The column carries a SCARA robot's arm on its base plate and houses the shoulder motor and the connector panel. Datum: shoulder axis, lower end face, y to the rear.
- Base plate below, top plate 228 mm above. Sides flush with the top plate: 182 mm round, with a 144 mm wide tail to y = 204 (corners R8, blends R30).
- Each plate has ten M6 screws, 13.5 mm into the column, at (±31.4, -75.8), (±75.8, ±31.4), (±63, 68) and (±63, 176), and two 6 mm dowels at (±85, 0), 9 mm deep.
- An 80 mm square motor hangs on the axis, 131 mm down.
- The rear panel, 124 x 204 mm, is centred at mid-height on the tail. Its parts reach inside within 90 x 166 mm. Six M4 screws at x = ±55, and 0 and ±90 from mid-height, enter 6 mm.
- Tilting moment 580 N m, torque 395 N m.
- Dry workshop; 500 a year.

The section is the same from end to end, so I extrude it in 6063-T6 and saw it to length. A casting would need draft and more machining. Only the two ends, the panel's opening and the holes are cut.

Walls are 12 mm thick. Against sideways tilt, the two tail walls alone give about 2 × 12 × 100 × 66² / 91 = 115,000 mm³, so 580 N m means 5 N/mm². The thickness is there for threads and stiffness.

Bosses of 8 mm radius run the full length at the ten screw places, so the die makes them and both ends can be tapped M6, 16 mm deep. They stay clear of the motor.

The rear window is 96 x 176 mm with R8 corners. It passes the panel's parts and leaves 26 mm of closed wall above and below, which ties the two sides together under torque. Hands and the panel's leads pass the window's edges, and sharp ones would cut them, so they are broken by 0.3 mm on both faces of the wall. The M4 threads are 7.5 mm deep, blind in the 12 mm wall.

The model, in build123d:

```python
"""Column."""

import math
from collections import namedtuple
from build123d import *

def circle_of(count, d, first=0.0):
    """Places spread evenly on a pitch circle."""
    turns = [math.radians(first + 360 * k / count) for k in range(count)]
    return [(d / 2 * math.cos(t), d / 2 * math.sin(t)) for t in turns]


def shifted(points, dx, dy=0.0):
    return [(x + dx, y + dy) for x, y in points]


def both_sides(points):
    """Places on the +x side, and their twins on the -x side."""
    return [(s * x, y) for x, y in points for s in (1, -1)]


PITCH = {3: 0.5, 4: 0.7, 5: 0.8, 6: 1.0, 8: 1.25}
CORE = {3: 2.5, 4: 3.3, 5: 4.2, 6: 5.0, 8: 6.8}
RUN_OUT = 2.4  # pitches of core hole under a blind thread
CAP = "ISO4762"
BUTTON = "ISO7380"
Bolts = namedtuple("Bolts", "kind m length points sink thread", defaults=(0, 0))  # sink: depth of the counterbore; thread: depth of the tapped hole
LEAD_IN = 0.5
EDGE_BREAK = 0.3  # on the window's edges, which hands and leads pass
COLUMN_R = 91
COLUMN_H = 228
COLUMN_WALL, COLUMN_BOSS_R, COLUMN_PCD = 12, 8, 164
TAIL_W, TAIL_Y, TAIL_R, TAIL_BLEND = 144, 204, 8, 30  # rear extension
CONDUIT_Y = TAIL_Y - 28  # the rear pair of M6 screws
COLUMN_BOLTS = Bolts(CAP, 6, 25, both_sides(circle_of(8, COLUMN_PCD, -67.5)[:3] + [(63, 68), (63, CONDUIT_Y)]), 6.5, 16)
DOWEL_D = 6
DOWEL_DEPTH = 9
DOWELS = both_sides([(85, 0)])
REAR_WINDOW = (96, 176)
WINDOW_R = 8
REAR_BOLTS = Bolts(BUTTON, 4, 10, both_sides([(55, y) for y in (-90, 0, 90)]), 0, 7.5)
ARM_FILLET = 3
FACING = {"+Z": Rot(0, 0, 0), "-Z": Rot(180, 0, 0), "+X": Rot(0, 90, 0), "-X": Rot(0, -90, 0), "+Y": Rot(-90, 0, 0), "-Y": Rot(90, 0, 0)}
DOWN = (Align.CENTER, Align.CENTER, Align.MAX)


def seats(points, level, facing="+Z"):
    """Places on a face at that level, each with its z pointing out of the face."""
    lift = {"Z": lambda u, v: (u, v, level), "X": lambda u, v: (level, u, v), "Y": lambda u, v: (u, level, v)}[facing[1]]
    return [Pos(*lift(u, v)) * FACING[facing] for u, v in points]


def drilled(places, d, depth):
    with Locations(*places):
        Cylinder(d / 2, depth, align=DOWN, mode=Mode.SUBTRACT)


def broken(places, d, size=EDGE_BREAK):
    """Chamfers the mouths of round holes."""
    with Locations(*places):
        Cone(d / 2, d / 2 + size, size, align=DOWN, mode=Mode.SUBTRACT)


def bored(places, d, depth):
    """A fitting hole with its lead-in."""
    drilled(places, d, depth)
    broken(places, d, LEAD_IN)


def tapped(places, m, depth):
    """A blind thread, with the core hole under it."""
    drilled(places, m, depth)
    drilled(places, CORE[m], depth + RUN_OUT * PITCH[m])


def pocket_outline(length, width, r, more=0.0):
    with BuildSketch() as shape:
        RectangleRounded(length + 2 * more, width + 2 * more, r + more) if 2 * r < width else SlotOverall(length + 2 * more, width + 2 * more)
    return shape.sketch


def pocketed(places, length, width, r, depth, rim=0.0):
    """A rectangle with rounded corners, or a slot; rim chamfers its mouth."""
    for place in places:
        extrude(place * pocket_outline(length, width, r), -depth, mode=Mode.SUBTRACT)
        if rim:
            extrude(place * FACING["-Z"] * pocket_outline(length, width, r, rim), rim, taper=45, mode=Mode.SUBTRACT)


def column_outline(inset=0.0):
    """The round column with its rear extension."""
    with BuildSketch() as shape:
        Circle(COLUMN_R - inset)
        Rectangle(TAIL_W - 2 * inset, TAIL_Y - inset, align=(Align.CENTER, Align.MIN))
        fillet(shape.vertices().filter_by(lambda v: 1 < v.Y < COLUMN_R), TAIL_BLEND + inset)
        fillet(shape.vertices().group_by(Axis.Y)[-1], max(TAIL_R - inset, ARM_FILLET))
    return shape.sketch


def column_section():
    with BuildSketch() as room:
        add(column_outline(COLUMN_WALL))
        plain = [v.center() for v in room.vertices()]
        with Locations(*COLUMN_BOLTS.points):
            Circle(COLUMN_BOSS_R, mode=Mode.SUBTRACT)
        roots = [v for v in room.vertices() if all((v.center() - p).length > 0.01 for p in plain)]
        fillet([v for v in roots if all(abs(v.Y - y) > 0.01 for _, y in COLUMN_BOLTS.points)], 2)
    with BuildSketch() as section:
        add(column_outline())
        add(room.sketch, mode=Mode.SUBTRACT)
    return section.sketch


with BuildPart() as column:
    extrude(column_section(), COLUMN_H)
    for level, facing in ((0, "-Z"), (COLUMN_H, "+Z")):
        tapped(seats(COLUMN_BOLTS.points, level, facing), COLUMN_BOLTS.m, COLUMN_BOLTS.thread)
        bored(seats(DOWELS, level, facing), DOWEL_D, DOWEL_DEPTH)
    pocketed(seats([(0, COLUMN_H / 2)], TAIL_Y, "+Y"), *REAR_WINDOW, WINDOW_R, COLUMN_WALL + 1, EDGE_BREAK)
    inner_mouth = Pos(0, TAIL_Y - COLUMN_WALL, COLUMN_H / 2) * FACING["+Y"]  # its z points into the wall
    extrude(inner_mouth * pocket_outline(*REAR_WINDOW, WINDOW_R, EDGE_BREAK), EDGE_BREAK, taper=45, mode=Mode.SUBTRACT)
    tapped(seats(shifted(REAR_BOLTS.points, 0, COLUMN_H / 2), TAIL_Y, "+Y"), REAR_BOLTS.m, REAR_BOLTS.thread)

result = column.part
```
